Two neighbouring shafts of a toy's reducer each need a wheel and pinion in one piece, and the same piece has to serve both. At 50,000 toys a year that makes 100,000 pieces.

- Each runs on a fixed 2 mm steel pin between bosses 8 mm apart. Distances below count from the boss on the wheel's side.
- Driving pinion in both places: 12 teeth, module 0.5, profile shift 0.3, 11 mm away, reaching to 2.6 mm.
- Driven wheel in the first place: 32 teeth, 11 mm away, from 5.4 to 7.4 mm. It belongs to the second piece.
- Driven wheel in the second place: 40 teeth, nylon, 13 mm away, from 3.6 to 7.6 mm. Both driven wheels have a profile shift of -0.3.
- Reduction 32:12 into each piece.
- Worst load: 9 N at the pitch line of the 40-tooth wheel, at stall.
- Speeds about 740 and 280 rpm, reversing, greased.

One pinion long enough for both places saves a mould. The driven wheels lie at 5.4 to 7.4 mm and at 3.6 to 7.6 mm, so a 5.6 mm pinion behind a 2 mm wheel covers either. The total of 7.6 mm leaves 0.4 mm of end play between the bosses.

The wheel has 32 teeth and the pinion 12. Twelve teeth need a shift of about 0.3 module to avoid undercut; the wheel takes the opposite shift, so the centre distance stays at 11 mm.

At stall, 9 N on 4 mm of module 0.5 with a form factor of 0.3 gives 15 MPa, which acetal carries easily. It also runs well on the steel pin, with a 2.1 mm bore and lead-ins. The cost of sharing the piece is that the two mesh with each other, acetal on acetal, and rely on grease.

The part in CadQuery (millimetres):

```python
"""Double gear. z = 0 is the wheel's outer face, 0.2 mm from the boss on that side when the end play is shared equally."""

import math
import cadquery as cq

PLAY = 0.2
FINE, FINE_BACKLASH, SHIFT = 0.5, 0.08, 0.3
SMALL_TEETH = 12
WHEEL_TEETH = 32
WHEEL_W = 2
SMALL_W = 5.6
PIN_D = 2


def flank(module, teeth, shift, backlash, radius):
    """Half the angle that an involute tooth of 20 degrees spans at a radius."""
    pressure, pitch = math.radians(20), module * teeth / 2
    roll = math.acos(min(1, pitch * math.cos(pressure) / radius))
    thick = module * (math.pi / 2 + 2 * shift * math.tan(pressure)) - backlash
    return math.degrees(thick / 2 / pitch + math.tan(pressure) - pressure - math.tan(roll) + roll)


def polar(radius, angle):
    return radius * math.cos(math.radians(angle)), radius * math.sin(math.radians(angle))


def toothed(teeth, shift, addendum=1.0, level=0):
    """Outline of a reducer wheel."""
    root = FINE * (teeth / 2 - 1.2 + shift)
    tip = FINE * (teeth / 2 + addendum + shift)
    start = max(FINE * teeth / 2 * math.cos(math.radians(20)), FINE * (teeth / 2 - 1.25 + shift))
    middle = (start + tip) / 2
    a_start, a_middle, a_tip = [flank(FINE, teeth, shift, FINE_BACKLASH, r) for r in (start, middle, tip)]
    step = 360 / teeth

    outline = cq.Workplane("XY", origin=(0, 0, level)).moveTo(*polar(root, -a_start))
    for i in range(teeth):
        a = i * step
        outline = (
            outline.lineTo(*polar(start, a - a_start))
            .threePointArc(polar(middle, a - a_middle), polar(tip, a - a_tip))
            .lineTo(*polar(tip, a + a_tip))
            .threePointArc(polar(middle, a + a_middle), polar(start, a + a_start))
            .lineTo(*polar(root, a + a_start))
            .threePointArc(polar(root, a + step / 2), polar(root, a + step - a_start))
        )
    return outline.close()


def pin_bore(length, size=0.3):
    """The pin's bore with a lead-in at both mouths, as a solid to cut away."""
    radius = (PIN_D + PLAY / 2) / 2
    return (
        cq.Workplane("XZ")
        .polyline([
            (0, 0),
            (radius + size, 0),
            (radius, size),
            (radius, length - size),
            (radius + size, length),
            (0, length),
        ])
        .close()
        .revolve(360, (0, 0, 0), (0, 1, 0))
    )


gear = (
    toothed(WHEEL_TEETH, -SHIFT)
    .extrude(WHEEL_W)
    .union(toothed(SMALL_TEETH, SHIFT, 0.9, level=WHEEL_W).extrude(SMALL_W))
    .cut(pin_bore(WHEEL_W + SMALL_W))
)

result = gear
```
